Needed: the cap for a function button on the crown of a domed toy, 50,000 a year, for small fingers and the odd adult hand.
- The dome is 2.2 thick, its outside about 73 above the floor here. The hole is a rounded oblong, 15.7 long and 20.7 across, centred 4.3 ahead of the body's axis.
- Directly below the hole's centre stands a 6 × 6 switch on a board whose top is 47 above the floor. Its button top is at 52; it closes at 0.25 of travel and must not be driven past 0.5.
- The board may be used as a stop.
- The cap goes in from inside the dome and stays captive.
- It must be easy to feel without looking, and take 100 N.

A hand's 100 N would crush the switch, so the load has to go round it. The cap stands on a cross of two 1.2 mm webs, 10 mm wide, whose four legs straddle the switch and reach the board after 0.45 mm. Their feet total 4 × 1.48 × 1.2 = 7.1 mm², which makes 14 MPa, well inside what ABS bears. The notch clears the switch's body by 0.15 mm a side at the body's top, 50.5 above the floor, and by more lower down, and has a flared mouth to find it in assembly.

ABS, injection moulded, suits an opaque coloured cap. It measures 15.2 × 20.2 mm, 0.25 mm a side less than the hole, and stands 0.8 mm proud so a finger finds it. Roof 1.8 mm, skirt 1.3 mm. The roof meets skirt and stem in 0.5 mm radii, since the press bends it there.

A flange, 1 mm wide and 1.2 thick, holds the cap in. It lies 0.45 mm under the dome at rest, so moulding spread does not preload the switch.

The model, in build123d:

```python
"""Middle key."""

import functools
import math
from build123d import *

BODY_R = 66
SEAM_Z = 28
DOME_H = 45
DOME_N = 2.14  # fullness of the dome; 2 is an ellipse
BELLY_Z = 3  # ground clearance
BELLY_R = 30  # flat part of the underside
BELLY_N = 3.2
WALL = 2.2
SEAM_DRAFT = 1.5
DRAFT = 0.7
KEY_CORNER_R = 0.5
KEY_RISE = 0.8
KEY_T = 1.8
KEY_SKIRT = 1.3
FLANGE_W, FLANGE_T = 1, 1.2
KEY_PLAY = 0.45  # each key rests on its switch with its flange this far below its stop, so that none is held down
MIDDLE_KEY = (-4.3, 7.6, 10.1, 2.6)  # x of the middle, half length, half width, fullness
STEM_W, STEM_T, STEM_PLAY, STEM_LEAD = 10, 1.2, 0.1, 0.3
KEY_BOARD_Z, BOARD_T = 45.4, 1.6
SWITCH_W = 6
SWITCH_H = 5
KEY_TRAVEL = 0.45  # until the legs land; the switch's silicone button takes up what is left after it has closed
STEM_Z = KEY_BOARD_Z + BOARD_T + SWITCH_H
MIDDLE_SWITCH = (MIDDLE_KEY[0], 0)


def tan(degrees):
    return math.tan(math.radians(degrees))


def grown(points, by, closed=True):
    """Points of an anticlockwise outline, moved outward."""
    out = []
    for k, (x, y) in enumerate(points):
        a, b = (points[k - 1], points[(k + 1) % len(points)]) if closed else (points[max(k - 1, 0)], points[min(k + 1, len(points) - 1)])
        run = math.dist(a, b)
        out.append((x + by * (b[1] - a[1]) / run, y - by * (b[0] - a[0]) / run))
    return out


def meridian(upper, offset):
    """The body's outline as (radius, height), from the seam to the crown or to the flat of the belly."""
    start, high, n = (0, DOME_H, DOME_N) if upper else (BELLY_R, BELLY_Z - SEAM_Z, BELLY_N)

    def point(turn):
        reach = (abs(math.cos(turn)) ** n + abs(math.sin(turn)) ** n) ** (-1 / n)
        rise = high * reach * math.sin(turn)
        return start + (BODY_R - start - abs(rise) * tan(SEAM_DRAFT)) * reach * math.cos(turn), SEAM_Z + rise

    turns = [k * math.pi / 20 for k in range(1, 10)]
    middle = [grown([point(t + d) for d in (-0.01, 0, 0.01)], offset if upper else -offset, False)[1] for t in turns]
    return [(BODY_R + offset, SEAM_Z), *middle, (start, SEAM_Z + high + (offset if upper else -offset))]


def flank(upper, offset):
    return Edge.make_spline([Vector(-r, 0, z) for r, z in meridian(upper, offset)], [Vector(tan(SEAM_DRAFT), 0, 1 if upper else -1).normalized(), Vector(1, 0, 0)])


def lines(*points):
    """Straight edges through points given as (radius, height)."""
    return [Edge.make_line((-a[0], 0, a[1]), (-b[0], 0, b[1])) for a, b in zip(points, points[1:])]


@functools.cache
def skin(offset=0.0):
    """The whole body, larger or smaller by offset."""
    low, top = BELLY_Z - offset, SEAM_Z + DOME_H + offset
    return Solid.revolve(Face(Wire([flank(True, offset), *lines((0, top), (0, low), (BELLY_R, low)), flank(False, offset)])), 360, Axis.Z)


def skin_z(x, y, offset=0.0, upper=True):
    """Height of the dome, or of the belly, over a point of the floor."""
    r, rows = math.hypot(x, y), meridian(upper, offset)
    return next((b[1] + (a[1] - b[1]) * (r - b[0]) / (a[0] - b[0]) for a, b in zip(rows, rows[1:]) if r >= b[0]), rows[-1][1])


def rib(x0, x1, y0, y1, z0, z1, draft=DRAFT):
    """A rib of that plan at z0, which widens toward z1 by the draft."""
    w, d, h = abs(x1 - x0), abs(y1 - y0), abs(z1 - z0)
    more, up = h * tan(draft), math.copysign(1, z1 - z0)
    base = Plane((min(x0, x1), max(y0, y1) if up > 0 else min(y0, y1), z0), (1, 0, 0), (0, -up, 0))
    return Solid.make_wedge(w, h, d, -more, -more, w + more, d + more, Plane(base.origin, base.x_dir, base.z_dir))


def key_outline(x, a, b, n, count=24):
    turns = [2 * math.pi * (k + 0.5) / count for k in range(count)]
    reach = [(abs(math.cos(t)) ** n + abs(math.sin(t)) ** n) ** (-1 / n) for t in turns]
    return [(x + a * r * math.cos(t), b * r * math.sin(t)) for t, r in zip(turns, reach)]


def key_prism(outline, by, draft=DRAFT, z0=42, z1=78):
    """An upright prism round a key's outline, larger by so much at the skin; it widens downward by the draft."""
    level = skin_z(*(sum(p[k] for p in outline) / len(outline) for k in (0, 1)))
    steps = list(range(len(outline) + 1))
    rings = [Edge.make_spline([Vector(x, y, z) for x, y in grown(outline, by + (level - z) * tan(draft))], periodic=True, parameters=steps) for z in (z0, z1)]
    return Solid.make_loft([Wire([ring]) for ring in rings], True)


def stem(x, y, wide=(STEM_W, STEM_W), play=STEM_PLAY):
    """Two crossed webs, so wide along x and y, with a notch for the switch."""
    foot, half = KEY_BOARD_Z + BOARD_T + KEY_TRAVEL, SWITCH_W / 2 + play
    mouth = half + (STEM_Z - foot - 1) * tan(2)
    with BuildPart() as cross:
        add([rib(x - a / 2, x + a / 2, y - b / 2, y + b / 2, foot, 80, 0.5) for a, b in ((wide[0], STEM_T), (STEM_T, wide[1]))])
        fillet([e for e in cross.edges() if math.dist((x, y), ((e @ 0.5).X, (e @ 0.5).Y)) < STEM_T], KEY_CORNER_R)
        add(rib(x - half, x + half, y - half, y + half, STEM_Z, foot, 2), mode=Mode.SUBTRACT)
        add(rib(x - mouth, x + mouth, y - mouth, y + mouth, foot + 1, foot, math.degrees(math.atan(STEM_LEAD))), mode=Mode.SUBTRACT)
    return cross.part


def cap(outline, top, roof, under, bottom, stems, round_by, coved=False):
    """A hollow key: outline, the solids that bound its top, its roof inside, the top of its flange and its bottom, and its stems. coved: the roof blends into skirt and stem."""
    with BuildPart() as hollow:
        add(key_prism(outline, -KEY_SKIRT, z0=41))
        add(roof, mode=Mode.INTERSECT)
        add(stems, mode=Mode.SUBTRACT)
        if coved:
            fillet([e for e in hollow.edges() if e.bounding_box().min.Z > STEM_Z + 1], KEY_CORNER_R)
    with BuildPart() as flange:
        add(key_prism(outline, FLANGE_W))
        add(under, mode=Mode.INTERSECT)
    with BuildPart() as key:
        add(key_prism(outline, 0))
        add(top, mode=Mode.INTERSECT)
        wall = max(key.faces(), key=lambda f: f.bounding_box().size.Z)
        fillet([e for e in wall.edges() if e.bounding_box().min.Z > 44], round_by)
        add(flange.part)
        add(bottom - stems, mode=Mode.SUBTRACT)
        add(hollow.part, mode=Mode.SUBTRACT)
    return key.part


outline = key_outline(*MIDDLE_KEY)
at = MIDDLE_SWITCH

result = cap(outline, skin(KEY_RISE), skin(KEY_RISE - KEY_T), skin(-WALL - KEY_PLAY), skin(-WALL - KEY_PLAY - FLANGE_T), [stem(*at)], 0.6, coved=True)
```
